- Job: holds the lower side of a pallet truck's plastic hood to the steel frame, one post each side.
- Datum: height from the frame's flat floor plate, depth inward from the hood's inner face.
- The hood is 3.7 mm thick. Its lower edge is 24 mm up and its 9 mm hole 45 mm up. An M6 shoulder screw with a 4 mm shoulder and 9 mm of thread comes through it from outside.
- A steel skirt stands below the hood. Its inner face is 4.3 mm inward and its top 22 mm up.
- An oil tank lies 21 mm inward at 48 mm up.
- Load: a sideways knock of 300 N at the screw.
- Dry indoor use. The hood comes off often for service.
- 800 a year.

The post has to reach round the skirt and still meet the hood, in a slot only 21 mm deep. I cut it by laser from 15 mm S355 plate and weld its foot to the floor plate, so the whole profile comes from one cut.

- The upper part is 20 mm deep. Its outer edge touches the hood's inner face, and about 1 mm is left to the tank.
- Below 24 mm the edge steps back 4.8 mm, which clears the skirt by 0.5. A short slope from 24 to 27 mm leads out again. The foot is welded on its other three sides only, as a bead on the outer side would hit the skirt.
- The M6 thread runs through the full 20 mm from the edge, at 45 mm up. The screw uses only the first 9 mm, which is 1.5 diameters and enough in S355 for frequent removal. The post ends 12 mm above it.
- The foot is the weakest section, 15.2 x 15 mm. A 300 N knock at 45 mm gives 13.5 N m, or 23 MPa. The two side welds alone, 15.2 mm long with a 3 mm throat, would see 58 MPa.

It is powder coated with the frame.

The part in CadQuery (millimetres):

```python
"""Hood post."""

import cadquery as cq

HOOD_FOOT = 157
HOOD_T = 3.7
SKIRT_T = 8
HOOD_SCREW_Z = 178
WING_Z = 118
WING_T = 15
FLOOR_Z = WING_Z + WING_T

step, low, high = HOOD_T - SKIRT_T - 0.5, HOOD_FOOT - FLOOR_Z, HOOD_SCREW_Z - FLOOR_Z + 12

result = (
    cq.Workplane("XZ")
    .polyline([(-20, 0), (step, 0), (step, low), (0, low + 3), (0, high), (-20, high)])
    .close()
    .extrude(WING_T / 2, both=True)
    .edges("|Y and >Z and >X")
    .fillet(3)
    .edges("|Y and >Z and <X")
    .fillet(5)
    .faces(">X")
    .workplane(origin=(0, 0, HOOD_SCREW_Z - FLOOR_Z))
    .hole(6)
)
```
